Design the bracket from which the fuse carrier of an outdoor 12 kV cutout hangs and swings. A line worker lifts the carrier in and out with a long stick.

Datum: midway between two 5.2 mm holes, 15 mm apart and level, in the front face of a flat steel plate.
- The carrier's trunnion lies 73.5 mm forwards and 12 mm down. It is a D, 16 mm across, 11.9 mm over its flat and 58 mm long, with a shoulder 33 mm wide at its middle.
- Turned 131 degrees out from shut, its flat faces forwards, 9 degrees below square to the plate. Only near there may it lift out.
- A contact leaf 30 mm wide comes through the plate, below a window edge 29 mm down, and runs up the bracket's face to the same two holes.
- Loads on the trunnion: 50 N down and 50 N forwards.
- Sun and rain; 30,000 a year.

The trunnion needs a seat that is open for hanging the carrier yet closed while it is in service. Its D shape allows that without a moving catch. Each cheek has a 16.5 mm seat below a 12.8 mm throat. The 11.9 mm side of the D passes; the full 16 mm does not. The slot leans 9 degrees forwards to match the flat when the carrier hangs, and opens to the front above a hook.

The bracket is a U stamped from 2.5 mm S355 and zinc-coated. Its cheeks are 36 mm apart inside, which leaves 3 mm beside the leaf and 1.5 mm beside the shoulder. The hook is rounded at 24 mm almost about the trunnion's centre, so 14 to 17 mm of metal surrounds the seat.

The web reaches 28 mm below the two rivets, which therefore pull (50 x 73.5 + 50 x 16) / 28 = 160 N together. A 5 mm lip, bent out 60 degrees, stiffens each cheek's long top edge. Each cheek also has a shallow dimple.

The model, in FreeCAD:

```python
"""Hinge bracket.

X points forwards and Z up. The brief's datum, midway between the holes in the plate's front face, lies at (37.5, 0, 21).
"""

import math
import FreeCAD as App
import Part
from FreeCAD import Vector

seat_d = 65
seat_r = seat_d / 2
plate_t = 5
rivet_d = 5
rivet_play = 0.2
rivet_z = 21
rivet_ys = (-7.5, 7.5)
cheek_t, bracket_w, bracket_z0, bracket_z1, hook_x, hook_z, mouth_z = 2.5, 41, -7, 43, 136, -16, 49.5
lip_rear, lip_front, lip_h, lip_angle = Vector(54, 0, 50), Vector(137.5, 0, 75), 5, 60
trunnion, cradle_d, throat, slot_lean, slot_l, hook_l = Vector(111, 0, 9), 16.5, 12.8, 9, 32, 14.5
dimple, dimple_d, dimple_h = Vector(77, 0, 32), 10, 0.6
lower_face = seat_r + plate_t


def polar(start, length, angle):
    a = math.radians(angle)
    return start + Vector(length * math.cos(a), 0, length * math.sin(a))


def path(*corners):
    """Edges through corners (point, radius), from the first to the last."""
    edges = []
    last = corners[0][0]
    for (before, _), (corner, radius), (after, _) in zip(corners, corners[1:], corners[2:]):
        if radius == 0:
            edges.append(Part.LineSegment(last, corner).toShape())
            last = corner
            continue
        u = (before - corner).normalize()
        v = (after - corner).normalize()
        half = u.getAngle(v) / 2
        setback = radius / math.tan(half)
        start, end = corner + u * setback, corner + v * setback
        middle = corner + (u + v).normalize() * (radius / math.sin(half) - radius)
        edges.append(Part.LineSegment(last, start).toShape())
        edges.append(Part.Arc(start, middle, end).toShape())
        last = end
    edges.append(Part.LineSegment(last, corners[-1][0]).toShape())
    return edges


def flange(start, end, toward, t, r, angle, h, r_start, r_end):
    """A flange h high on a sheet's edge from start to end, with its free corners rounded."""
    along = (end - start).normalize()
    up = toward.cross(along)
    axis = start + toward * r
    inward = toward * -t
    section = Part.Face(Part.makePolygon([start, end, end + inward, start + inward, start]))
    bend = section.revolve(axis, along, angle)
    shape = Part.Face(Part.Wire(path(
        (start, 0), (end, 0), (end + up * h, r_end), (start + up * h, r_start), (start, 0))))
    return [bend, shape.extrude(inward).rotated(axis, along, angle)]


# Channel: back and two cheeks
far, outer, inner = 2 * hook_x, bracket_w / 2, bracket_w / 2 - cheek_t
section = Part.Face(Part.Wire(path(
    (Vector(far, -outer), 0),
    (Vector(lower_face, -outer), 2 * cheek_t),
    (Vector(lower_face, outer), 2 * cheek_t),
    (Vector(far, outer), 0),
    (Vector(far, inner), 0),
    (Vector(lower_face + cheek_t, inner), cheek_t),
    (Vector(lower_face + cheek_t, -inner), cheek_t),
    (Vector(far, -inner), 0),
    (Vector(far, -outer), 0))))
channel = section.translated(Vector(0, 0, 2 * hook_z)).extrude(Vector(0, 0, 2 * lip_front.z))

# Side view, with the slot and the cradle for the trunnion
cradle_r = cradle_d / 2
rear, front = polar(trunnion, cradle_r, 180 - slot_lean), polar(trunnion, throat - cradle_r, -slot_lean)
hook = polar(front, hook_l, 90 - slot_lean)
cradle_end = polar(front, math.sqrt(cradle_r**2 - (throat - cradle_r)**2), 90 - slot_lean)
cradle_bottom = polar(trunnion, cradle_r, -90 - slot_lean)
edges = path(
    (Vector(seat_r, 0, bracket_z0), 0),
    (Vector(lower_face + 3 * cheek_t, 0, bracket_z0), 0),
    (Vector(hook_x, 0, hook_z), 24),
    (Vector(hook_x, 0, hook.z), 7),
    (hook, 4),
    (cradle_end, 0))
edges.append(Part.Arc(cradle_end, cradle_bottom, rear).toShape())
edges += path(
    (rear, 0),
    (polar(rear, slot_l, 90 - slot_lean), 4),
    (Vector(lip_front.x, 0, mouth_z), 1.5),
    (lip_front, 0),
    (lip_rear, 0),
    (Vector(lower_face + 3 * cheek_t, 0, bracket_z1), 0),
    (Vector(seat_r, 0, bracket_z1), 0),
    (Vector(seat_r, 0, bracket_z0), 0))
profile = Part.Face(Part.Wire(edges))
side = profile.translated(Vector(0, bracket_w, 0)).extrude(Vector(0, -2 * bracket_w, 0))
sheet = channel.common(side)

# Lips and dimples on both cheeks
right, left = Vector(0, -1, 0), Vector(0, 1, 0)
added = flange(lip_rear + right * outer, lip_front + right * outer, right, cheek_t, cheek_t, lip_angle, lip_h, 2, 4)
added += flange(lip_front + left * outer, lip_rear + left * outer, left, cheek_t, cheek_t, lip_angle, lip_h, 4, 2)
for toward in (right, left):
    added.append(Part.makeCylinder(dimple_d / 2, dimple_h, dimple + toward * outer, toward))
part = sheet.multiFuse(added).removeSplitter()

dent_y = inner + dimple_h
cutters = [Part.makeCylinder(dimple_d / 2, 2 * dent_y, dimple + right * dent_y, left)]
for y in rivet_ys:
    cutters.append(Part.makeCylinder((rivet_d + rivet_play) / 2, 2 * lower_face, Vector(0, y, rivet_z), Vector(1, 0, 0)))

result = part.cut(cutters).removeSplitter()
Part.show(result)
```
